Job: close the left half of the scanner's slot in the robot's base from inside. Visitors should see black; the scanner's infrared beam must get through. The part also ties the strip of shell below the slot to the shell above it.

Datums are the floor and the base's vertical axis, with angles from straight ahead.

- Shell: 3.3 mm thick, its outside 229 mm from the axis ahead and 305 mm at 60 degrees.
- Slot: 100 to 126 mm high, out to about 58 degrees.
- M3 screws come through the shell at 6 and 58.5 degrees, at heights of 95 and 131 mm, and at 30 degrees at 131 mm.
- At 30 degrees and 95 mm, a steel bracket 16 mm wide lies against the shell. It comes up from below and ends 5 mm above that point.
- 15 mm are free behind the shell. The other half's window meets this one at the centre line.

We build 100 robots a year, for indoor use.

Two duties decide this part: it is an optical window and a splice plate. A resin dyed to pass infrared does the first, and printing gives the double curve without a mould. Both faces are polished, since a rough surface would scatter the beam; paint is out of the question.

The pane is 3 mm thick throughout and follows the shell's inside at a distance of 0.15 mm. It is 48 mm tall, so it laps the shell by 11 mm above and below the slot. That lap takes the five 3.4 mm screw holes, and the screws clamp the lower strip to the upper shell through the pane.

Where the steel bracket stands, the lower edge has a notch 18 mm wide. It leaves 1 mm on each side of the bracket and 0.5 mm above it, so the bracket can lie flat on the shell. Over the notch only 0.2 mm of the lower lap is left, which the play in the screw holes can use up, so the pane must be pressed down while its screws are tightened. The inner end is cut just short of the centre line, so that the two panes don't press on each other.

The part in build123d (millimetres):

```python
"""Slot window left. Black to the eye and clear to the lidar; it shuts the slot, and ties the strip below it to the shell.
The origin lies on the floor, 42 behind the base's axis; -y is straight ahead."""

import math
from bisect import bisect
from build123d import *

SHELL = 3.3
BOND = 0.15  # gap between shell and pane
BASE_ROWS = [(20, 317, 243, -42), (60, 314, 240, -42), (100, 309, 233, -42), (135, 296, 218, -42), (165, 277, 201, -40), (200, 243, 180, -32),
             (250, 186, 153, -19), (300, 149, 135, -8), (350, 130, 126, -2), (402, 124, 123, 0), (420, 122, 122, 0)]
CLEAR = {2: 2.4, 2.5: 2.9, 3: 3.4, 4: 4.5, 5: 5.5, 6: 6.6, 10: 11}
SLOT_Z = 113
SLOT_H = 26
BEZEL_W = 10
BEZEL_HALF = 60
BEZEL_SCREWS = (6, 30, 58.5)
WINDOW_T = 3  # the dark pane behind the slot
RIM_SCREWS = [(SLOT_Z - (SLOT_H + BEZEL_W) / 2, a) for a in (60, 120, -60, -120)]  # height and angle of the shell's screws into its steel brackets; the third is the one at this pane
RIM_BRACKET, RIM_TAB = (3, 16, 30, 22), 5  # thickness, width, foot, hole; height above its screw
UP, DOWN, FRONT, BACK, LEFT, RIGHT = (Vector(v) for v in ((0, 0, 1), (0, 0, -1), (0, -1, 0), (0, 1, 0), (1, 0, 0), (-1, 0, 0)))
HANG = (Align.CENTER, Align.CENTER, Align.MAX)


def between(rows, z):
    """The row at height z, on curves that pass through the given rows and never overshoot them."""
    k = min(max(bisect([r[0] for r in rows], z) - 1, 0), len(rows) - 2)

    def slope(j, i):
        p, q = ((rows[m + 1][i] - rows[m][i]) / (rows[m + 1][0] - rows[m][0]) for m in (max(j - 1, 0), min(j, len(rows) - 2)))
        return 2 * p * q / (p + q) if p * q > 0 else 0

    h = rows[k + 1][0] - rows[k][0]
    t = (z - rows[k][0]) / h
    return [(1 + 2 * t) * (1 - t) ** 2 * rows[k][i] + t * (1 - t) ** 2 * h * slope(k, i) + t * t * (3 - 2 * t) * rows[k + 1][i] + t * t * (t - 1) * h * slope(k + 1, i)
            for i in range(1, len(rows[0]))]


def base_form(z, t):
    """The base's three-lobed surface at height z and angle t."""
    lobe, flank, y = between(BASE_ROWS, z)
    r = (lobe + flank) / 2 - (lobe - flank) / 2 * math.sin(3 * t)
    return Vector(r * math.cos(t), y + r * math.sin(t), z)


def normal(form, z, t):
    return (form(z, t + 0.002) - form(z, t - 0.002)).cross(form(z + 0.1, t) - form(z - 0.1, t)).normalized()


def under(form, z, t, wall):
    """The point at height z that lies one wall inside the surface (outside, if the wall is negative)."""
    if not wall:
        return form(z, t)
    source = z
    for _ in range(4):
        source = z + wall * normal(form, source, t).Z
    p = form(source, t) - normal(form, source, t) * wall
    return Vector(p.X, p.Y, z)


def steps(start, end, count):
    return [start + (end - start) * k / count for k in range(count + 1)]


def arc(form, z, start, end, wall, count):
    return Edge.make_spline([under(form, z, t, wall) for t in steps(start, end, count)], parameters=list(range(count + 1)))


def patch(form, heights, angles, inner, outer, count=12):
    """A piece of trim that follows the surface between two angles, from inner to outer above it."""
    wires = []
    for z in heights:
        a, b = (arc(form, z, *map(math.radians, angles), -out, count) for out in (outer, inner))
        wires.append(Wire([a, Edge.make_line(a @ 1, b @ 1), b, Edge.make_line(b @ 0, a @ 0)]))
    return Solid.make_loft(wires)


def frame(origin, z, y=None):
    """A place whose z axis points along z, and its y axis along y."""
    return Location(Plane(origin, z_dir=z) if y is None else Plane(origin, x_dir=Vector(y).cross(Vector(z)), z_dir=z))


def on_skin(form, z, angle, out=0):
    """A place square to the surface, standing out from it."""
    n = normal(form, z, math.radians(angle))
    return frame(form(z, math.radians(angle)) + n * out, n, (UP - n * n.Z).normalized())


def holes(d, places, depth):
    """Holes that run from each place against its z axis."""
    with Locations(*places):
        Cylinder(d / 2, depth, align=HANG, mode=Mode.SUBTRACT)


BEZEL_SPOTS = [(SLOT_Z + k * (SLOT_H + BEZEL_W) / 2, a - 90) for a in BEZEL_SCREWS for k in (-1, 1)]
BEZEL_SPOTS += [(z, -180 - a) for z, a in BEZEL_SPOTS]
BEZEL_BOLTS = [spot for spot in BEZEL_SPOTS if spot not in RIM_SCREWS]
WINDOW_BACK = SHELL + BOND + WINDOW_T

reach = SLOT_H / 2 + BEZEL_W + 1
with BuildPart() as window:
    add(patch(base_form, steps(SLOT_Z - reach, SLOT_Z + reach, 5), (-89.95, BEZEL_HALF - 90), -WINDOW_BACK, -SHELL - BOND))
    holes(CLEAR[3], [on_skin(base_form, z, a) for z, a in BEZEL_BOLTS[:len(BEZEL_BOLTS) // 2]], 10)
    with Locations(on_skin(base_form, *RIM_SCREWS[2]) * Pos(0, RIM_TAB + 0.5, 0)):  # round the rim bracket
        Box(RIM_BRACKET[1] + 2, 20, 10, align=(Align.CENTER, Align.MAX, Align.MAX), mode=Mode.SUBTRACT)

result = window.part
```
